An infrared sensor looks forward through the bumper of a round cleaning robot. This part closes the opening and carries the sensor.

1. Heights are from the floor, radii from the robot's vertical axis.
2. The opening is a slot with round ends, 34 × 11 mm, centred straight ahead at height 50.
3. There the bumper's outside has a radius of 174.1 mm. Its inside tapers from 171.7 mm at height 23.4 to 171.0 mm at height 73.5. It is PC-ABS.
4. The sensor's face is flat, 28 × 7 mm, with eyes at the middle and 9 mm to each side. It must sit square to the line of travel, 169.1 mm ahead of the axis.
5. The bumper strikes furniture at about 0.3 m/s; the window must not take the blow.
6. It should look black, yet pass infrared.
7. 500,000 a year.

Polycarbonate can be dyed black and still pass infrared, and it is tough enough for a bumper. The window is injection moulded and drawn along its line of sight, so no parting line crosses the view.

A slot-shaped body of 33.9 × 10.9 mm fills the opening with 0.05 mm all round. Its front follows a 173 mm radius, about 1.1 mm behind the bumper's skin, so furniture meets the bumper first.

Behind the opening a flange, 38 × 15 mm at its back, laps the bumper by about 2 mm. Its front is shaped to the bumper's tapered inside, so it seats without a gap. It is welded there by ultrasound. Two smooth faces would melt late and unevenly and make a weak weld, so the flange's front has a pointed ridge, 0.4 mm high and 0.5 mm wide at its root, round the middle of the lap. The ridge follows the bumper's inside in four lengths, and its melt closes the 1 mm gaps between them. Melted and spread over the 2 mm lap, it leaves a film of only about 0.05 mm. The back is one flat plane at 169.1 mm for the sensor. Between flat back and round front the body is 3.9 mm thick in the middle and about 3.1 mm at its ends.

The model, in build123d:

```python
"""Front window."""

import math
from build123d import *

DRAFT = 1
BUMPER_ROOM = (171.7, 171)
BUMPER_Z = 23.4
WINDOW, WINDOW_Z, WINDOW_BACK = (34, 11), 50, 169.1


def discs(d, *places):
    with BuildSketch() as sketch, Locations(*(places or [(0, 0)])):
        Circle(d / 2)
    return sketch.sketch


def oblong(length, width, at=(0, 0), angle=0):
    with BuildSketch() as sketch, Locations(at):
        SlotOverall(length, width, rotation=angle)
    return sketch.sketch


def outline(*points):
    """A polygon; a third number rounds that corner."""
    with BuildSketch() as sketch:
        Polygon(*[p[:2] for p in points], align=None)
        for x, y, r in (p for p in points if len(p) == 3):
            fillet(sketch.vertices().sort_by_distance((x, y, 0))[0], r)
    return sketch.sketch


AHEAD = Plane.XZ  # sketch x, y = x, z; extruded toward the front


def drafted(sketches, z0, z1, draft=DRAFT, on=Plane.XY):
    """Solids that have the sketches' size at z0 and narrow toward z1."""
    solids, way = [], Vector(0, 0, math.copysign(1, z1 - z0))
    for sketch in sketches if isinstance(sketches, list) else [sketches]:
        for face in sketch.faces():
            solid = Solid.extrude(face.moved(Pos(0, 0, z0)), (0, 0, z1 - z0))
            if draft:
                walls = [f for f in solid.faces() if abs(f.normal_at().Z) < 0.5]
                solid = solid.draft(walls, Plane((0, 0, z0), z_dir=way), draft)
            solids.append(solid.moved(on.location))
    return solids


def pad(sketches, z0, z1, draft=DRAFT, on=Plane.XY):
    add(drafted(sketches, z0, z1, draft, on))


def trim(sketches, z0, z1, draft=DRAFT, on=Plane.XY):
    add(drafted(sketches, z0, z1, draft, on), mode=Mode.INTERSECT)


def turned(*profile, at=(0, 0), angle=360):
    """A solid of revolution about z from its (radius, height) profile; part of a turn has its middle at the front."""
    face = outline(*profile).face().moved(Rot(90, 0, 0))
    return Solid.revolve(face, angle, Axis.Z).moved(Rot(0, 0, -90 - angle / 2)).moved(Pos(*at))


def bumper_room():
    return turned((0, BUMPER_Z), (BUMPER_ROOM[0], BUMPER_Z), (BUMPER_ROOM[1], 73.5), (0, 73.5))


def weld_ridge():
    """An energy director round the middle of the lap, drawn unmelted: 0.4 high, 0.5 wide, and sunk 0.2 into the flange."""
    straight, bend = (WINDOW[0] - WINDOW[1]) / 2, WINDOW[1] / 2 + 1
    lean = (BUMPER_ROOM[0] - BUMPER_ROOM[1]) / (73.5 - BUMPER_Z)
    inside = lambda z: BUMPER_ROOM[0] - lean * (z - BUMPER_Z)
    runs = [turned((inside(z) - 0.2, z - 0.375), (inside(z) + 0.4, z), (inside(z) - 0.2, z + 0.375), angle=7.4)
            for z in (WINDOW_Z - bend, WINDOW_Z + bend)]
    # a half ring at each end lies on the bumper's inside where that has turned by 5 degrees
    ring = turned((bend - 0.375, -0.2), (bend, 0.4), (bend + 0.375, -0.2), angle=170)
    r, turn = inside(WINDOW_Z), 5
    shift, tilt = straight - r * math.sin(math.radians(turn)), 90 - math.degrees(math.atan(lean))
    ends = [ring.moved(Rot(0, 0, side * turn) * Pos(side * shift, -r, WINDOW_Z) * Rot(tilt, 0, 0) * Rot(0, 0, side * 90)) for side in (1, -1)]
    return runs + ends


with BuildPart() as window:
    pad(oblong(WINDOW[0] + 4, WINDOW[1] + 4, (0, WINDOW_Z)), WINDOW_BACK, 174, DRAFT, AHEAD)
    add(bumper_room(), mode=Mode.INTERSECT)
    pad(oblong(WINDOW[0] - 0.1, WINDOW[1] - 0.1, (0, WINDOW_Z)), WINDOW_BACK, 174, 0, AHEAD)
    trim(discs(2 * 173), 30, 60, 0)
    add(weld_ridge())

result = window.part
```
